This plate closes one end of a braking resistor's guard and carries it on the mounting surface. One part must serve both ends; 4,000 a year. Datum: middle of the outer face at the mounting surface; y across (positive to the left, seen from outside), z up, in mm.

- M6 fixing screws: y ±75, 9 outside the outer face.
- M5 tie rods: (±45, 65), 170 N each. Bracket pips, 4 across: (±45, 45).
- Cover: 1.2 sheet, 180.6 wide outside, top at z 117.8, starting 4.5 inside the outer face. It slides in lengthwise and must be held inwards and outwards.
- M4 weld studs for the cover: (±75, 21).
- Terminal box, one end only: M4 at (±25, 28.5), M5 at (±12.5, 98).
- Lead grommets: 8 square at (±12.5, 47), 6.5 round at (−9, 21.5). M4 earth screw: (25, 9).
- Room: 205 wide, 140 high. No opening may pass a 12.5 ball.

The plate has to stand on its own foot, guide a thin cover and take every hole that either end needs. I choose 1.5 mm galvanised steel from a progressive die.

- The foot turns outward by 19 mm and is 175 mm wide. Its slots, 11 × 6.5 mm, give the M6 screws play along the unit.
- Flanges 10 mm deep on three sides stiffen the face and overlap the cover by 5.5 mm.
- Six tabs, 14 mm wide, are lanced from the face. Each stands 2.25 mm inside its flange, so the 1.2 mm cover slides between them. No brake punch fits in that gap, which is why the plate is a die part.
- The upper box screws pass through 8 mm squares, which leave room to align the box and need large washers.
- Most holes come in mirrored pairs, so the plate works turned round at the other end. The spare ones stay open, all under 12.5 mm across their narrow side.

The model, in build123d:

```python
"""End plate."""

from build123d import *

THICK = 1.5
CLEAR = {3: 3.4, 4: 4.5, 5: 5.5}  # clearance holes, ISO 273
CAGE_L, WIDTH, HEIGHT = 512, 185, 120
FLANGE, FLANGE_Z = 10, 4.5
FOOT_L, FOOT_W, FOOT_R = 19, 175, 7
FIX_X, FIX_Y, SLOT_L, SLOT_W, SLOT_R = 530, 150, 11, 6.5, 1.5  # fixing slots for M6
AXIS_Y, AXIS_Z = 45, 65  # the tubes' axes
SQUARE = 8
BOX_LOW, BOX_HIGH = (25, 28.5), (12.5, 98)  # these round and square holes carry the box on the far plate
LEAD_Y, LEAD_Z, LEAD_HOLE = 9, 21.5, 6.5
INNER_Y, INNER_DZ, PIP_DZ = 12.5, 18, 20
SQUARE_PAIRS = [BOX_HIGH] + [(y, AXIS_Z + s * z) for y, z in ((INNER_Y, INNER_DZ), (77.5, 18), (65, 43)) for s in (-1, 1)]
HOLE_PAIRS = [(AXIS_Y, AXIS_Z, CLEAR[5]), (AXIS_Y, AXIS_Z - PIP_DZ, CLEAR[4]), (AXIS_Y, 99.5, CLEAR[3]), (64.5, 92.5, CLEAR[3]),
              (*BOX_LOW, CLEAR[4]), (LEAD_Y, LEAD_Z, LEAD_HOLE)]
BOND_Y, BOND_Z = 25, 9  # takes an earth screw in the far plate
SINGLE_HOLES = [(0, 93, CLEAR[3]), (11.5, 70, CLEAR[4]), (21, 39.5, CLEAR[3]), (BOND_Y, BOND_Z, CLEAR[4]), (0, 34, 2.5), (0, 24.5, 2.5)]
SQUARES = [(s * y, z) for y, z in SQUARE_PAIRS for s in (-1, 1)]
HOLES = [(s * y, z, d) for y, z, d in HOLE_PAIRS for s in (-1, 1)] + SINGLE_HOLES
ARCH_W, ARCH_LOW, ARCH_TOP, ARCH_CUT, NECK_L, NECK_W = 40, 12.5, 32, 5.5, 9, 2  # the cut round the tongue
WINDOW_W, WINDOW_H, TAB_Y, TAB_DZ = 14, 8, 35.5, 36  # each window is a lanced tab
TAB_IN = 4.5  # from the flange's outside to the tab's middle: the cover slides in between them
TABS = [(s * TAB_Y, HEIGHT - TAB_IN, 90) for s in (-1, 1)] + [
    (s * (WIDTH / 2 - TAB_IN), AXIS_Z + z, 90 - 90 * s) for s in (-1, 1) for z in (-TAB_DZ, TAB_DZ)]


def bent(points, t, radius=None):
    """The section of a bent sheet, from the corners of its middle line."""
    with BuildSketch() as section:
        with BuildLine():
            FilletPolyline(*points, radius=(radius or t) + t / 2)
        trace(line_width=t)
    return section.sketch


def lance(width, length, t):
    """A tab that is cut from the sheet on the -x side of its root, and turned up square."""
    with BuildPart() as tab:
        with BuildSketch(Plane.XZ) as section:
            Polygon((-t / 2, 0), (t, 0), (t, t), (t / 2, t), (t / 2, t / 2 + length), (-t / 2, t / 2 + length), align=None)
            fillet([section.vertices().sort_by_distance(corner)[0] for corner in ((-t / 2, 0), (t / 2, t))], t / 3)
        extrude(amount=width / 2, both=True)
    return tab.part


m, corner = THICK / 2, 2 * THICK
face_y, face_top = WIDTH / 2 - corner, HEIGHT - corner
roots, tab = [Location((y, z, 0), (0, 0, way)) for y, z, way in TABS], lance(WINDOW_W, WINDOW_H, THICK)
with BuildPart() as plate:
    with BuildSketch(Plane.XY.offset(FLANGE_Z)):  # face and side flanges
        add(bent([(FLANGE, m - WIDTH / 2), (m, m - WIDTH / 2), (m, WIDTH / 2 - m), (FLANGE, WIDTH / 2 - m)], THICK))
    extrude(amount=face_top - FLANGE_Z)
    with BuildSketch(Plane.XZ):  # top flange, which reaches over the side flanges
        add(bent([(m, AXIS_Z), (m, HEIGHT - m), (FLANGE, HEIGHT - m)], THICK))
    extrude(amount=face_y, both=True)
    with Locations((corner, 0, HEIGHT)):
        Box(FLANGE - corner, WIDTH, THICK, align=(Align.MIN, Align.CENTER, Align.MAX))
    with BuildSketch(Plane.XZ):  # foot
        add(bent([(m, AXIS_Z), (m, m), (-FOOT_L, m)], THICK))
    extrude(amount=FOOT_W / 2, both=True)
    fillet(plate.edges().filter_by(Axis.Z).group_by(Axis.X)[0], FOOT_R)
    with BuildSketch():
        with Locations(((CAGE_L - FIX_X) / 2, 0)), GridLocations(0, FIX_Y, 1, 2):
            RectangleRounded(SLOT_L, SLOT_W, SLOT_R)
    extrude(amount=THICK, mode=Mode.SUBTRACT)
    with BuildSketch(Plane.YZ):
        with Locations((0, ARCH_LOW)):
            Rectangle(ARCH_W, ARCH_TOP - ARCH_LOW, align=(Align.CENTER, Align.MIN))
            Rectangle(ARCH_W - 2 * ARCH_CUT, ARCH_TOP - ARCH_LOW - ARCH_CUT, align=(Align.CENTER, Align.MIN), mode=Mode.SUBTRACT)
        with Locations((0, ARCH_TOP - ARCH_CUT / 2)):
            Rectangle(NECK_L, ARCH_CUT, mode=Mode.SUBTRACT)
            Rectangle(NECK_L, NECK_W)
        with Locations(SQUARES):
            Rectangle(SQUARE, SQUARE)
        for y, z, d in HOLES:
            with Locations((y, z)):
                Circle(d / 2)
        with Locations(roots), Locations((THICK, 0)):
            Rectangle(WINDOW_H + THICK, WINDOW_W, align=(Align.MAX, Align.CENTER))
    extrude(amount=THICK, mode=Mode.SUBTRACT)
    with Locations(Plane.YZ), Locations(roots):
        add(tab)

result = plate.part
```
